The lifting head of a pipetting machine runs on two vertical rails. This part is the wall that holds them. Heights are above the base plate on which it stands; x is from the centreline.

- Rails: 15 mm wide, at x = ±42 mm, from 125 to 345 mm high, six M3 holes each at 40 mm pitch.
- Load: four carriages, in pairs 66 mm apart in height. Each pushes or pulls at right angles to the wall with 1,410 N.
- Side ribs, 109 mm deep, have their inner faces at x = ±86.5 mm.
- A shelf lies on top at 346 mm and pulls upward with up to 1,900 N, shared with the ribs.
- The lift bridge moves 16 to 38 mm in front of the wall. Its lower edge must be stopped at 144 mm.
- Behind: a controller board with holes at x = ±64, heights 246 and 324 mm, and five earth leads.
- Cables pass through low down.
- Rails and frame must keep their places after service.
- 300 a year.

The wall fills the space between ribs, base and shelf: 173 x 346 mm. It is 12 mm thick, milled from aluminium 6061 and black anodised. The five earth points are masked from the coat, which insulates, so that the leads' lugs lie on bare metal.

The ribs give depth, so the plate mainly has to carry the carriage forces sideways to them. Take a strip 66 mm high for each carriage, with 44.5 mm from rail to rib: 1,410 x 44.5 / (66 x 12² / 6) = 40 MPa. The same thickness leaves 3 mm on either side of the 6 mm dowels in the edges.

Two 3 mm pins locate one rail, and the other is set parallel to it. Dowels fix the wall to ribs and base, and M5 screws hold all four edges.

Two 8 mm holes at 140 mm take pressed-in stop pins, whose upper sides meet the bridge at 144 mm. Threads for board, earth leads and cable clips are blind from the back, clear of the rail screws. A 20 mm hole near the foot passes the cables.

CAD program (CadQuery, mm):

```python
"""Upright. z = 0 is its foot, on the base plate; heights among the constants are from the bench, 30 mm lower."""

import cadquery as cq


def grid(us, vs):
    return [(u, v) for u in us for v in vs]


def pair(a, middle=0):
    return middle - a, middle + a


def row(count, pitch, middle=0):
    return [middle + (k - (count - 1) / 2) * pitch for k in range(count)]


def shifted(points, du, dv):
    return [(u + du, v + dv) for u, v in points]


PITCH = {3: 0.5, 4: 0.7, 5: 0.8, 6: 1}
PRESS, PIN_FIT = 0.03, 0.02  # a dowel's hole is PIN_FIT under its size where it is pressed, and as much over where it slips
SHEET = 1.5
RAIL_W = 15
RAIL_PITCH = 40
STOP_D = 8
DOWEL_D, DOWEL_IN = 6, 9  # the dowels to ribs and base
DATUM_D = 3
DATUM_IN = 5
RAIL_DATUM = (RAIL_W + DATUM_D) / 2
FOOT_H = 18
BASE_T = 12
BASE_TOP = FOOT_H + BASE_T
BODY_W = 196
COLUMN_Y = 75
REAR_Y = 187
INNER_W = BODY_W - 2 * SHEET
FRAME_Y = (COLUMN_Y + REAR_Y) / 2
GROMMET_Z = 58
FRAME_TOP = 376
RIB_T = 10
UPRIGHT_T = 12
FRAME_H = FRAME_TOP - BASE_TOP
UPRIGHT_W = INNER_W - 2 * RIB_T
UPRIGHT_FEET = grid(pair(35), [FRAME_Y])
RIB_SCREWS = grid([FRAME_Y], [70, 200, 330])
RIB_DOWELS, UPRIGHT_DOWELS = grid([FRAME_Y], [100, 300]), grid(pair(70), [FRAME_Y])
LIFT = 92
BRIDGE_H = 110
BRIDGE_Z = FRAME_TOP - BRIDGE_H
LIFT_RAILS = pair(42)
LIFT_RAIL_Z = 265
LIFT_RAIL_SCREWS = grid(LIFT_RAILS, row(6, RAIL_PITCH, LIFT_RAIL_Z))
LIFT_RAIL_PINS = grid([LIFT_RAILS[1] - RAIL_DATUM], pair(80, LIFT_RAIL_Z))
LIFT_STOPS = grid(pair(18), [BRIDGE_Z - LIFT - STOP_D / 2])
EARTH_X = -70
CABLE_WAY_D = 20
FRAME_EARTHS = grid([EARTH_X], row(5, 30, 150))
UPRIGHT_CLIPS = grid([62], [120, 240])
CONTROLLER_Z = 315
CONTROLLER_HOLES = grid(pair(64), pair(39))
CONTROLLER_POSTS = shifted(CONTROLLER_HOLES, 0, CONTROLLER_Z)


def drill(body, plane, points, d, depth):
    return body.cut(cq.Workplane(plane).pushPoints(points).circle(d / 2).extrude(-depth))


def tap(body, plane, points, m, depth):
    body = drill(body, plane, points, m, depth)
    return drill(body, plane, points, m - PITCH[m], depth + 3 * PITCH[m])


def pin_seat(body, plane, points, d, depth):
    """A pin is pressed in so deep."""
    return drill(body, plane, points, d - PIN_FIT, depth + 1)


def dowel_way(body, plane, points, depth):
    return drill(body, plane, points, DOWEL_D + PIN_FIT, depth)


def drill_point(body, plane, points, d, depth):
    """Under a hole that is drilled and reamed in a jig."""
    cone = cq.Solid.makeCone(
        (d - 0.2) / 2, 0, 0.3 * (d - 0.2), pnt=cq.Vector(0, 0, -depth), dir=cq.Vector(0, 0, -1)
    )
    return body.cut(cq.Workplane(plane).pushPoints(points).eachpoint(lambda loc: cone.moved(loc), True))


def swapped(points):
    return [(v, u) for u, v in points]


# the faces, each plane looking out of the plate
front = cq.Plane.named("XZ", (0, -UPRIGHT_T / 2, -BASE_TOP))
rear = cq.Plane.named("ZX", (0, UPRIGHT_T / 2, -BASE_TOP))  # takes (z, x)
foot = cq.Plane(origin=(0, 0, 0), xDir=(1, 0, 0), normal=(0, 0, -1))
top = cq.Plane.named("XY", (0, 0, FRAME_H))
left = cq.Plane(origin=(-UPRIGHT_W / 2, 0, 0), xDir=(0, -1, 0), normal=(-1, 0, 0))
right = cq.Plane.named("YZ", (UPRIGHT_W / 2, 0, 0))

upright = cq.Workplane("XY").box(UPRIGHT_W, UPRIGHT_T, FRAME_H, centered=(True, True, False))

upright = tap(upright, front, LIFT_RAIL_SCREWS, 3, 5.5)
upright = pin_seat(upright, front, LIFT_RAIL_PINS, DATUM_D, DATUM_IN)
upright = drill(upright, front, LIFT_STOPS, STOP_D - PRESS, UPRIGHT_T)
upright = drill(upright, front, [(0, GROMMET_Z)], CABLE_WAY_D, UPRIGHT_T)

upright = tap(upright, rear, swapped(CONTROLLER_POSTS), 3, 7)
upright = tap(upright, rear, swapped(FRAME_EARTHS + UPRIGHT_CLIPS), 4, 8.3)

ends = shifted(UPRIGHT_FEET, 0, -FRAME_Y)
for end in (foot, top):
    upright = tap(upright, end, ends, 5, 11)

screws = shifted(RIB_SCREWS, -FRAME_Y, -BASE_TOP)
dowels = shifted(RIB_DOWELS, -FRAME_Y, -BASE_TOP)
for side in (left, right):
    upright = tap(upright, side, screws, 5, 13)
    upright = pin_seat(upright, side, dowels, DOWEL_D, DOWEL_IN)
    upright = drill_point(upright, side, dowels, DOWEL_D, DOWEL_IN + 1)

foot_dowels = shifted(UPRIGHT_DOWELS, 0, -FRAME_Y)
upright = dowel_way(upright, foot, foot_dowels, DOWEL_IN + 1)
upright = drill_point(upright, foot, foot_dowels, DOWEL_D, DOWEL_IN + 1)

result = upright
```
